Ninety of these sheets form the 45 mm stator core of an eight-pole servo motor, so 270,000 are needed a year. All positions are from the motor's axis. Outside is an aluminium housing with a 90 H6 bore, and a 4 mm dowel stands 1.2 mm into that bore at the bottom. Inside, the rotor is 51 mm across and turns at 3,000 rpm, which makes the field alternate at 200 Hz.

The core carries twelve coils, each round its own tooth, with 85 turns of 0.6 mm wire. They are wound in place by a needle that needs a 2.2 mm lane. End insulators locate with a 2.3 mm peg at 40.7 mm radius on the middle line of each tooth. Peak torque on the core is 9.6 N m.

At 270,000 a year a progressive die is the natural process. The strip is 0.5 mm M400-50A with bonding varnish on both sides, so a baked stack needs no rivets or welds to short the sheets together.

The ring is 90.1 mm outside, a 0.1 mm shrink in the housing, and 52 mm in the bore, which leaves 0.5 mm to the rotor. Teeth are 7 mm wide with parallel sides. A tooth's flux divides left and right behind it, so the yoke can be thinner: 3.66 mm at the middle of a slot.

The slot mouth is 2.8 mm, enough for the needle's lane. Each tooth has a 2.5 mm peg hole at its root. One notch, 4.1 mm wide and 1.5 mm deep, becomes a keyway through the stack; it clears the dowel and stops the core from turning if the shrink fit lets go.

The part in build123d (millimetres):

```python
"""Stator lamination. The origin is on the motor's axis and X points to the top of the motor, so the notch at -X is at the bottom."""

import math
from build123d import *

TEETH = 12
STATOR_D, STATOR_BORE = 90, 52
SHRINK_FIT = 0.1  # in an H6 bore, over epoxy for 180 C, which carries torque and heat when the hot housing lets go
SHEET_T = 0.5
TOOTH_W, TIP_BACK, YOKE_FACE, SLOT_MOUTH, SLOT_R = 7, 27.5, 40, 2.8, 0.5
HALF_SLOT = 180 / TEETH
PEG_AT = 40.7
PEG_HOLE = 2.5
NOTCH_W, NOTCH_DEPTH = 4.1, 1.5  # the notches of all sheets make one keyway


def lean(height, angle):
    """How far a line at that angle moves sideways over its height."""
    return height * math.tan(math.radians(angle))


def polar(radius, angle):
    return radius * math.cos(math.radians(angle)), radius * math.sin(math.radians(angle))


def turned(point, angle):
    c, s = polar(1, angle)
    return point[0] * c - point[1] * s, point[0] * s + point[1] * c


def outline(corners, plane=Plane.XY):
    """A face through corners (u, v), or (u, v, radius) where a corner is rounded."""
    with BuildSketch() as flat:
        with BuildLine():
            Polyline([c[:2] for c in corners], close=True)
        make_face()
        for u, v, radius in (c for c in corners if len(c) == 3):
            fillet(flat.vertices().sort_by_distance((u, v, 0))[0], radius)
    return plane * flat.sketch.face()


def slot_side(inset=0.0):
    """Tip, root and floor of a slot whose middle lies along X, on the side of -Y."""
    tip, flank, yoke = TIP_BACK + inset, TOOTH_W / 2 + inset, YOKE_FACE - inset
    return [turned(p, -HALF_SLOT) for p in ((tip, flank), (yoke, flank), (yoke, lean(yoke, HALF_SLOT)))]


def slot_corners():
    tip, root, floor = slot_side()
    lip = turned((TIP_BACK, lean(TIP_BACK, HALF_SLOT) - SLOT_MOUTH / 2 / math.cos(math.radians(HALF_SLOT))), -HALF_SLOT)
    side = [(STATOR_BORE / 2 - 2, -SLOT_MOUTH / 2), lip, (*tip, SLOT_R), (*root, SLOT_R)]
    return [*side, (*floor, SLOT_R), *[(c[0], -c[1], *c[2:]) for c in side[::-1]]]


slot = outline(slot_corners())
with BuildPart() as lamination:
    with BuildSketch():
        Circle((STATOR_D + SHRINK_FIT) / 2)
        Circle(STATOR_BORE / 2, mode=Mode.SUBTRACT)
        with PolarLocations(0, TEETH, HALF_SLOT):
            add(slot, mode=Mode.SUBTRACT)
        with PolarLocations(PEG_AT, TEETH):
            Circle(PEG_HOLE / 2, mode=Mode.SUBTRACT)
        with Locations((-STATOR_D / 2, 0)):
            RectangleRounded(2 * NOTCH_DEPTH, NOTCH_W, 0.3, mode=Mode.SUBTRACT)
    extrude(amount=SHEET_T)

result = lamination.part
```
